Dust from a cleaning booth collects in a drawer that pulls out through a slot in the booth's sheet-metal back. Design the panel that closes the slot when the drawer is home. Heights are from the slot's centre.

- Slot: 612 mm wide and 66 mm high.
- Drawer: 596 mm wide, from -28 to +25 mm. Its 1.5 mm end wall is flush with the booth's outside when shut.
- Handle: a bow with two M5 threads, 120 mm apart, at height 0. Its screws come from inside the drawer.
- The panel also ends the drawer's travel, pushed home by hand.
- The booth is under slight suction, so small gaps are harmless.
- 40 a year, indoors.

A flat plate does all of this. It is 640 x 92 mm, so it laps over the slot by 14 mm at each side and 13 mm above and below. That lap hides the gaps round the drawer and stops it against the booth's back, so no separate stop is needed.

I cut it by laser from 2 mm DC01 sheet, to be painted. Folded edges would stiffen it, but the drawer's end wall already backs most of its area, and a flat face sits closer on the booth.

Two Ø5.5 holes, 120 mm apart on the centre line, let the handle's screws clamp drawer wall, panel and handle together. The same two screws therefore fix the panel, and it needs no fastening of its own.

The model, in CadQuery:

```python
"""Drawer front. ."""

import cadquery as cq

CLEAR = {3: 3.4, 4: 4.5, 5: 5.5, 6: 6.6, 8: 9, 10: 11, 12: 13.5}
BOOTH_T = 2
DRAWER_FRONT = (640, 92)
HANDLE = (120, 36, 10)


HANDLE_SPOTS = [(s * HANDLE[0] / 2, 0) for s in (-1, 1)]

result = (
    cq.Workplane("XY")
    .rect(*DRAWER_FRONT)
    .pushPoints(HANDLE_SPOTS)
    .circle(CLEAR[5] / 2)
    .extrude(BOOTH_T)
)
```
